This piece carries the left wing's surface from a drone's rounded pod, up to 96 mm from the centreline, to the next wing section at 210 mm. At that joint the flat-bottomed section has 297 mm chord and is 35 mm thick. From its leading edge and underside there, a 20 mm joiner tube passes 111.5 mm aft and 12.7 mm up, and a 12 mm tube 206.5 mm aft and 9.5 mm up. Two 4 mm dowels align the joint, 13 mm aft and 13.3 mm up, and 194.6 mm aft and 18 mm up. Two 5.5 mm power leads and a 4 mm signal loom cross about 160 mm aft. The tubes take wing bending; the piece's own surface sees about 15 N of lift at 3 g, between -10 and +40 °C. Yearly need: 40.

With bending left to the tubes, this is a light shell that must match two very different neighbours. Sintered PA12 suits the compound curve where wing meets pod.

The wing skin is 0.9 mm. Its inner end follows the pod's surface with a 0.1 mm glue gap and a 1.4 mm wall, giving a broad bond. The section's nose swells towards the pod, to fill the sharp corner there.

One 1 mm rib at 140 mm and a 1.5 mm end rib at the joint hold the section's shape and guide the tubes. Tube bores are 0.3 mm over size. The ribs have a 58 x 16 mm cable slot; through the pod-side wall it narrows to 40 x 14 mm, still enough for all three cables. Dowel sockets 5.3 mm deep stand in 7 mm bosses, so the next section is lined up while the glue cures.

The part in build123d (millimetres):

```python
"""Wing root left. x runs from the drone's centreline toward the left wing tip, y aft from the pod's nose, z up.
At the joint with the next section (x = 210) the leading edge lies at y = 548.45 and the flat underside at z = 252."""

from functools import cache
from math import cos, exp, hypot, pi, sin, sqrt
from build123d import *

SKIN = 0.9
RIB = 1.0
END_RIB = 1.5
BOND = 0.3
POD_ROWS = [(0, 3, 194, 200), (8, 12, 186, 209), (25, 25, 174, 224), (60, 43, 156, 248), (110, 61, 139, 270),
            (180, 78, 127, 293), (260, 89, 121, 309), (350, 95, 120, 316), (440, 96, 120, 318), (530, 96, 122, 317),
            (620, 91, 128, 310), (700, 82, 141, 299), (780, 64, 161, 281), (850, 38, 184, 258)]
POD_FULLNESS, POD_END = 2.3, POD_ROWS[-1][0]
HALF_SPAN, WING_Z = 1200, 252
WING_NOSE, WING_TAIL, TRAILING_EDGE = (532, 626), (850, 822), 1.0  # y at the centreline and at the tip
FOIL_UPPER = [(0, 3.5), (0.5, 4.7), (1.25, 5.45), (2.5, 6.5), (5, 7.9), (10, 9.6), (15, 10.7), (20, 11.35), (30, 11.7), (40, 11.4),
              (50, 10.5), (60, 9.15), (70, 7.35), (80, 5.2), (90, 2.75), (96, 1.15), (100, 0)]
FOIL_LOWER = [(0.5, 2.45), (1.25, 1.93), (2.5, 1.47), (5, 0.93), (10, 0.42), (15, 0.15), (22, 0)]
PANEL_SEAM = 375
FAIRING, FAIRING_X, FAIRING_FADE = 20, 90, (11, 6)  # root blend: depth, place, and how fast it fades along span and chord
DOWEL_D, DOWEL_LONG = 4, 10
BONDED_SEAMS = ROOT_SEAM, AILERON_IN, MID_SEAM, AILERON_OUT = 210, 560, 850, 1140
SPAR_Y = 660
SPAR_Z = WING_Z + 12.7
JOINER_D = 20
REAR_Y = 755
REAR_Z = WING_Z + 9.5
REAR_D = 12
DUCT_Y, DUCT_Z, DUCT = 708, WING_Z + 13, (58, 16)  # cable way through the ribs
CUT = Mode.SUBTRACT
X = Vector(1, 0, 0)
ON_BASE = (Align.CENTER, Align.CENTER, Align.MIN)


def rounds(starts, way, d, length, mode=Mode.ADD, at=Location()):
    """Pins, bosses or holes, one from each start."""
    with Locations(*[at * Plane(tuple(start), z_dir=way).location for start in starts]):
        Cylinder(d / 2, length, align=ON_BASE, mode=mode)


def between(ends, share):
    return ends[0] + (ends[1] - ends[0]) * share


def pod_size(y):
    """Half width, belly and back at y, on smooth curves through the rows."""
    us, u = [sqrt(row[0] + 1) for row in POD_ROWS], sqrt(y + 1)
    k = max(i for i in range(len(us) - 1) if i == 0 or us[i] <= u)
    step = us[k + 1] - us[k]
    t = (u - us[k]) / step

    def rate(i, column):
        a, b = max(i - 1, 0), min(i + 1, len(us) - 1)
        return (POD_ROWS[b][column] - POD_ROWS[a][column]) / (us[b] - us[a])

    return [(1 + 2 * t) * (1 - t) ** 2 * POD_ROWS[k][c] + t * (1 - t) ** 2 * step * rate(k, c)
            + t * t * (3 - 2 * t) * POD_ROWS[k + 1][c] + t * t * (t - 1) * step * rate(k + 1, c) for c in (1, 2, 3)]


def pod_outline(y, inset=0.0):
    """The pod's section at y, inset under the skin."""
    here, next_to = pod_size(y), pod_size(y + 0.5)
    half, belly, back = (a + way * inset * hypot(1, 2 * (b - a)) for a, b, way in zip(here, next_to, (-1, 1, -1)))
    points = []
    for k in range(24):
        across_, down = sin(k * pi / 12), cos(k * pi / 12)
        swell = (abs(across_) ** POD_FULLNESS + abs(down) ** POD_FULLNESS) ** (-1 / POD_FULLNESS)
        points.append(Vector(half * swell * across_, y, (back + belly) / 2 - (back - belly) / 2 * swell * down))
    return Wire([Edge.make_spline(points, periodic=True, parameters=list(range(25)))])


@cache
def pod_body(inset=0.0):
    """The pod's skin, or the surface that lies inset under it."""
    first = 8 if inset > 0 else 0
    ys = [y for y in (0, 3, 8, 15, 25, 40, 60, 85, 115, 150) if y >= first] + list(range(190, POD_END + 1, 44))
    return Solid.make_loft([pod_outline(y, inset) for y in ys])


def foil(points, steps, inset, heel=None):
    """A closed section from points that run from the upper trailing edge round the nose, then straight to heel; inset gives the room inside."""
    if inset:
        line = Edge.make_spline(points, parameters=steps)
        points = [p + X.cross(line.tangent_at(p)) * inset for p in points]
        keep = slice(1, None if heel else -1)
        points, steps = points[keep], steps[keep]
        heel = heel and Vector(heel.X, points[0].Y, points[-1].Z)
    rim = [points[-1], heel, points[0]] if heel else [points[-1], points[0]]
    return Wire([Edge.make_spline(points, parameters=steps), *map(Edge.make_line, rim, rim[1:])])


def wing_nose(x):
    return between(WING_NOSE, x / HALF_SPAN)


def wing_chord(x):
    return between(WING_TAIL, x / HALF_SPAN) - wing_nose(x)


def wing_depth(x, y):
    at = 100 * (y - wing_nose(x)) / wing_chord(x)
    a, b = next((a, b) for a, b in zip(FOIL_UPPER, FOIL_UPPER[1:]) if b[0] >= at)
    return (between((a[1], b[1]), (at - a[0]) / (b[0] - a[0])) * wing_chord(x) + TRAILING_EDGE * at) / 100


def wing_section(x, inset=0.0, slim=1.0, faired=False):
    """The wing's section at x; slim draws it in toward its chord line, at the tip; faired swells its nose into the pod."""
    short = 2.5 * (1 - slim)
    nose, chord = wing_nose(x) + short, wing_chord(x) - 2 * short

    def point(s, h, edge=0.0):
        return Vector(x, nose + chord * s / 100, WING_Z + (chord * between((FOIL_UPPER[0][1] * (1 - s / 100), h), slim) + edge * s) / 100)

    points = [point(s, h, TRAILING_EDGE) for s, h in reversed(FOIL_UPPER)] + [point(s, h) for s, h in FOIL_LOWER]
    steps = [-sqrt(s) for s, _ in reversed(FOIL_UPPER)] + [sqrt(s) for s, _ in FOIL_LOWER]
    if faired:
        line = Edge.make_spline(points, parameters=steps)
        swells = [FAIRING * (1 - max(step / steps[-1], 0) ** 2) / (1 + exp((x - FAIRING_X) / FAIRING_FADE[0] + step ** 2 / FAIRING_FADE[1]))
                  for step in steps]
        points = [p - X.cross(line.tangent_at(p)) * swell for p, swell in zip(points, swells)]
    return foil(points, steps, inset, heel=point(100, 0))


def wing_body(x0, x1, inset=0.0):
    if x0 < FAIRING_X:
        return Solid.make_loft([wing_section(between((x0, x1), k / 14), inset, faired=True) for k in range(15)])
    return Solid.make_loft([wing_section(x0, inset), wing_section(x1, inset)], ruled=True)


def wing_rib(x, thick=RIB):
    """A rib with its cable way and lightening holes; taken out of the room inside."""
    with BuildPart() as rib:
        with BuildSketch(Plane.YZ.offset(x - thick / 2)):
            with Locations((700, WING_Z + 15)):
                Rectangle(400, 60)
            with Locations((DUCT_Y, DUCT_Z if x < AILERON_IN + 1 else WING_Z + wing_depth(x, DUCT_Y) / 2 - 0.5)):
                SlotOverall(DUCT[0], DUCT[1] if x < AILERON_IN + 1 else 11, mode=CUT)
            front, rear = wing_nose(x) + 22, SPAR_Y - 22
            if rear - front > 20:
                with Locations((between((front, rear), 0.5), WING_Z + wing_depth(x, front + 10) / 2 + 1)):
                    SlotOverall(rear - front, min(wing_depth(x, front + 10) - 9, rear - front - 2), mode=CUT)
        extrude(amount=thick)
    return rib.part


def wing_room(x0, x1, ribs):
    """The room in a wing section, divided by its ribs."""
    with BuildPart() as room:
        add(wing_body(x0 - 1, x1 + 1, SKIN))
        add([wing_rib(x) for x in ribs] + [wing_rib(x, 2 * END_RIB) for x in (x0, x1)], mode=CUT)
    return room.part


def dowel_spots(x):
    return [(x, wing_nose(x) + 13, WING_Z + 0.045 * wing_chord(x)), (x, DUCT_Y + 35, WING_Z + (18 if x < PANEL_SEAM else 9))]


def dowel_seats(x, inward):
    """Bosses for the two dowels that line up the sections at a bonded seam."""
    rounds(dowel_spots(x), inward, DOWEL_D + 3, DOWEL_LONG / 2 + 1.5)
    rounds(dowel_spots(x), inward, DOWEL_D + BOND, DOWEL_LONG / 2 + 0.3, CUT)


def joiner_bores(x0, x1):
    rounds([(x0 - 1, SPAR_Y, SPAR_Z)], X, JOINER_D + BOND, x1 - x0 + 2, CUT)
    rounds([(x0 - 1, REAR_Y, REAR_Z)], X, REAR_D + BOND, x1 - x0 + 2, CUT)


@cache
def make_wing_root_left():
    start = 14
    with BuildPart() as room:
        add(wing_room(start, ROOT_SEAM, [140]))
        add(pod_body(-END_RIB), mode=CUT)
    with BuildPart() as wing:
        add(wing_body(start, ROOT_SEAM))
        add(pod_body(-0.1), mode=CUT)
        add(room.part, mode=CUT)
        with BuildSketch(Plane.YZ):
            with Locations((DUCT_Y, DUCT_Z)):
                SlotOverall(DUCT[0] - 18, DUCT[1] - 2)
        extrude(amount=110, mode=CUT)
        joiner_bores(start, ROOT_SEAM)
        dowel_seats(ROOT_SEAM, -X)
    return wing.part


result = make_wing_root_left()
```
